Gear and output shaft of a servo, turning 95° each way with up to 2.73 N·m. Heights are from its lower end. A 10-tooth pinion (module 0.5, 20°, shift +0.4) drives it at 3.2:1 and 10.75 mm centres, its teeth at 1.4 to 6.2. A 6 × 13 × 3.5 bearing, standing on a fixed post, supports it from inside at 0 to 3.5; a 6 × 10 × 2.5 bearing holds the shaft at 9.1 to 11.6. Both must slip on by hand. A sensor coupler, D-shaped, Ø4.8 and 1.9 high, sits at 3.7; at mid-travel its flat, 1.5 from the axis, faces away from the pinion. Two nylon stop blocks begin at radius 5.3 and height 6.1, and meet a 2 mm rib 95° to either side of that direction. On the pinion's side a wheel leaves the shaft a radius of 3.49 at 6.2 to 8.4. A rubber ring of bore 5.75 seals the shaft at 12.45. The top, at 17.7, has a 25-tooth Ø5.9 servo spline and an M3 arm screw. 20,000 a year, outdoors.

One piece of steel carries the torque from teeth to spline without a joint. I use 16MnCr5, turned from both ends, hobbed, case-hardened below the journal and nickel plated against damp.

The 32 teeth are 4.4 mm wide and take 2.73 N·m / 8 mm = 341 N. The lower bearing fits a recess of Ø13.005, which leaves 0.94 mm under the tooth roots. The journal is Ø5.995. Both seats are ground for a slip fit.

A rib 2 mm wide and 3 mm high, left standing on the gear's face when a collar is milled away, meets the stop blocks flat. At stall it presses with about 430 N on 5.5 mm², or 80 MPa.

The weakest shaft section is the Ø5 relief under the spline, with the M3 thread inside: 128 MPa in torsion at stall. Spline and journal start with 20° lead-ins from Ø5.6, so the sealing ring is opened gently. The coupler's pocket has one flat, so the coupler fits one way only.

The model, in CadQuery:

```python
"""Output gear. Its origin lies on the axis at its lower end; heights named *_Z stand above the servo's base, 27.1 below that."""

import math
import cadquery as cq

SPLINE_TOP_Z = 44.8
SLIP = 0.05  # how far above and below its height the journal's end edge is looked for
LEAD_IN = 0.3
FOURTH = dict(module=0.5, pinion=10, wheel=32, shifts=(0.4, 0.14), backlash=0.015, coat=0)  # the driving pinion and this gear


def wheel(mesh):
    return dict(module=mesh["module"], teeth=mesh["wheel"], shift=mesh["shifts"][1], backlash=mesh["backlash"] + mesh["coat"], pressure_angle=20)


def tip_d(gear):
    return gear["module"] * (gear["teeth"] + 2 + 2 * gear["shift"])


def root_d(gear):
    return gear["module"] * (gear["teeth"] - 2.5 + 2 * gear["shift"])


END_PLAY = 0.1
PINION_EDGE, ROOT_ROUND = 0.1, 0.4  # the root's rounding is in modules
LOWER_BEARING = dict(bore=6, d=13, w=3.5, inner_d=8, outer_bore=11, balls=8, ball_d=2)  # 618/6, open
LOWER_BEARING_Z, UPPER_BEARING_Z, RING_RELIEF_H, OUTPUT_FLOAT = 27.1, 36.2, 0.2, 0.15  # the float keeps the cover from preloading them
BEARING_SEAT_D, JOURNAL_D = 13.005, 5.995  # each bearing slips on the output gear, H6 and g5, so that cover and gear lift off by hand
SPLINE_TEETH, SPLINE_D, SPLINE_ROOT_D = 25, 5.9, 5.25  # 25T servo spline
SPLINE_L, SPLINE_EDGE, SPLINE_LAND, SPLINE_FLOOR = 3.9, 0.35, 0.2, 0.1
NECK_D, NECK_L = 5, 0.4  # relief that the serration runs out into
SEAL_LEAD_D, SEAL_LEAD_ANGLE, SEAL_LEAD_R = 5.6, 20, 0.5  # lead-ins of spline and journal, ISO 3601-2, for the shaft seal, whose bore is 5.75 in its gland
ARM_THREAD_D, ARM_THREAD_PITCH, ARM_THREAD_L, ARM_HOLE_L = 3, 0.5, 5, 6.5  # M3 arm screw, depth
ARM_SINK_D, ARM_SINK_ANGLE = 4, 120
OUTPUT_Z, OUTPUT_T, OUTPUT_TIP_D, HUB_D, SHAFT_D = 28.5, 4.4, 17, 14.6, 6.6
STOP_RIB_W = 2
STOP_RIB_R = 7.35
STOP_RIB_H = 3
STOP_RIB_BLEND_R = 3.1
KEY_D = 4.8
KEY_FLAT = 1.5
KEY_R = 1.1
KEY_H = 1.9
KEY_NOTCH_D, KEY_NOTCH_H = 2, 1.2  # notch in the coupler's pocket, opposite the flat, for the stub of its gate
JOURNAL_Z = UPPER_BEARING_Z - OUTPUT_FLOAT
PEDESTAL_TOP_Z = LOWER_BEARING_Z + LOWER_BEARING["w"]
KEY_Z = PEDESTAL_TOP_Z + RING_RELIEF_H


def polar(r, angle):
    return r * math.cos(angle), r * math.sin(angle)


def half_tooth(gear, r):
    """Half the angle that an involute tooth fills at radius r."""
    pressure, pitch_r = math.radians(gear["pressure_angle"]), gear["module"] * gear["teeth"] / 2
    thick = gear["module"] * (math.pi / 2 + 2 * gear["shift"] * math.tan(pressure)) - gear["backlash"]
    roll = math.acos(min(pitch_r * math.cos(pressure) / r, 1))
    return thick / (2 * pitch_r) + math.tan(pressure) - pressure - math.tan(roll) + roll


def tooth_gaps(gear, height):
    """All gaps of a spur gear that has a tooth on +x."""
    root, tip, half = root_d(gear) / 2, tip_d(gear) / 2 + 0.02, math.pi / gear["teeth"]
    start = root + ROOT_ROUND * gear["module"]
    radii = [start + (tip - start) * k / 6 for k in range(7)]
    flanks = [[polar(r, side * (half - half_tooth(gear, r))) for r in radii] for side in (-1, 1)]
    gap = (
        cq.Workplane("XY")
        .moveTo(*flanks[0][0])
        .spline(flanks[0][1:], includeCurrent=True)
        .threePointArc((tip, 0), flanks[1][-1])
        .spline(flanks[1][-2::-1], includeCurrent=True)
        .threePointArc((root, 0), flanks[0][0])
        .close()
        .extrude(height)
        .val()
    )
    return (
        cq.Workplane("XY")
        .polarArray(0, math.degrees(half), 360, gear["teeth"])
        .eachpoint(lambda loc: gap.moved(loc))
    )


def ring_relief_r(bearing):
    """A shoulder that touches the outer ring only ends here."""
    return (bearing["outer_bore"] - END_PLAY) / 2


def seal_lead_l(d):
    """Length of the lead-in that opens the shaft seal to diameter d."""
    return (d - SEAL_LEAD_D) / 2 / math.tan(math.radians(SEAL_LEAD_ANGLE))


OUTPUT_L, HUB_L = SPLINE_TOP_Z - LOWER_BEARING_Z, OUTPUT_Z - LOWER_BEARING_Z
FACE_H, SHOULDER_H = HUB_L + OUTPUT_T, JOURNAL_Z - LOWER_BEARING_Z
SPLINE_LEAD_H, NECK_H = OUTPUT_L - SPLINE_EDGE + (SPLINE_D - SEAL_LEAD_D) / 2, OUTPUT_L - SPLINE_L - NECK_L
JOURNAL_H = NECK_H - seal_lead_l(JOURNAL_D)
OUTPUT_SPLINE = [  # (radius, z), from the end down
    (SPLINE_D / 2 - SPLINE_EDGE, OUTPUT_L), (SEAL_LEAD_D / 2, SPLINE_LEAD_H), (SPLINE_D / 2, SPLINE_LEAD_H - seal_lead_l(SPLINE_D)), (SPLINE_D / 2, NECK_H + NECK_L)]
OUTPUT_NECK = [(NECK_D / 2, NECK_H + NECK_L), (NECK_D / 2, NECK_H), (SEAL_LEAD_D / 2, NECK_H), (JOURNAL_D / 2, JOURNAL_H)]
OUTPUT_OUTLINE = [  # from the journal down to the tips
    (JOURNAL_D / 2, SHOULDER_H), (SHAFT_D / 2, SHOULDER_H), (SHAFT_D / 2, FACE_H + STOP_RIB_H), (STOP_RIB_R, FACE_H + STOP_RIB_H), (STOP_RIB_R, FACE_H),
    (OUTPUT_TIP_D / 2 - PINION_EDGE, FACE_H), (OUTPUT_TIP_D / 2, FACE_H - PINION_EDGE)]
OUTPUT_HUB = [(HUB_D / 2 - PINION_EDGE, 0), (HUB_D / 2, PINION_EDGE), (HUB_D / 2, HUB_L), (OUTPUT_TIP_D / 2, HUB_L)]
OUTPUT_RECESS = [  # seat of the lower bearing, from its mouth in
    (BEARING_SEAT_D / 2 + LEAD_IN, 0), (BEARING_SEAT_D / 2, LEAD_IN), (BEARING_SEAT_D / 2, LOWER_BEARING["w"]),
    (ring_relief_r(LOWER_BEARING), LOWER_BEARING["w"]), (ring_relief_r(LOWER_BEARING), KEY_Z - LOWER_BEARING_Z), (0, KEY_Z - LOWER_BEARING_Z)]


def spline_outline(tip_d=SPLINE_D):
    """Corners of the serration."""
    half = math.pi / SPLINE_TEETH
    flank = [(SPLINE_ROOT_D / 2, half - SPLINE_FLOOR / SPLINE_ROOT_D), (tip_d / 2, SPLINE_LAND / SPLINE_D)]
    tooth = [(r, -a) for r, a in flank] + flank[::-1]
    return [polar(r, a + 2 * k * half) for k in range(SPLINE_TEETH) for r, a in tooth]


def stop_rib(z):
    """The shaft with its rib, which runs out past the turned collar that it is cut from."""
    plane = cq.Workplane("XY", origin=(0, 0, z))
    rib = plane.box(STOP_RIB_R + LEAD_IN, STOP_RIB_W, STOP_RIB_H, centered=(False, True, False))
    return (
        plane.circle(SHAFT_D / 2)
        .extrude(STOP_RIB_H)
        .union(rib)
        .edges("|Z")
        .filter(lambda e: 0 < e.Center().x < SHAFT_D / 2)
        .fillet(STOP_RIB_BLEND_R)
    )


def d_key(z, d, flat, corner_r, height):
    """A cylinder with one flat, toward +x."""
    beyond = cq.Workplane("XY", origin=(flat, 0, z)).box(d, d, height, centered=(False, True, False))
    return (
        cq.Workplane("XY", origin=(0, 0, z))
        .circle(d / 2)
        .extrude(height)
        .cut(beyond)
        .edges("|Z")
        .fillet(corner_r)
    )


gear = (
    cq.Workplane("XZ")
    .polyline([(0, OUTPUT_L), *OUTPUT_SPLINE, *OUTPUT_NECK, *OUTPUT_OUTLINE, *OUTPUT_HUB[::-1], *OUTPUT_RECESS])
    .close()
    .revolve(360, (0, 0, 0), (0, 1, 0))
    .edges()
    .filter(lambda e: abs(e.Center().z - JOURNAL_H) < SLIP)
    .fillet(SEAL_LEAD_R)
)

# the collar is cut away, but for the stop rib
collar = cq.Workplane("XY", origin=(0, 0, FACE_H)).circle(OUTPUT_TIP_D / 2).extrude(STOP_RIB_H)
gear = gear.cut(collar.cut(stop_rib(FACE_H)))

gear = gear.cut(tooth_gaps(wheel(FOURTH), FACE_H))

serration = (
    cq.Workplane("XY", origin=(0, 0, OUTPUT_L))
    .circle(SHAFT_D / 2)
    .polyline(spline_outline(SPLINE_D + 0.02))
    .close()
    .extrude(-SPLINE_L)
)
gear = gear.cut(serration)

gear = (
    gear.faces(">Z")
    .workplane()
    .cskHole(ARM_THREAD_D, ARM_SINK_D, ARM_SINK_ANGLE, ARM_THREAD_L)
    .faces(">Z")
    .workplane()
    .hole(ARM_THREAD_D - ARM_THREAD_PITCH, ARM_HOLE_L)
)

# pocket for the sensor coupler
gear = gear.cut(d_key(KEY_Z - LOWER_BEARING_Z, KEY_D, KEY_FLAT, KEY_R, KEY_H))
notch = (
    cq.Workplane("XY", origin=(-KEY_D / 2, 0, KEY_Z - LOWER_BEARING_Z))
    .circle(KEY_NOTCH_D / 2)
    .extrude(KEY_NOTCH_H)
)
gear = gear.cut(notch)

result = gear
```
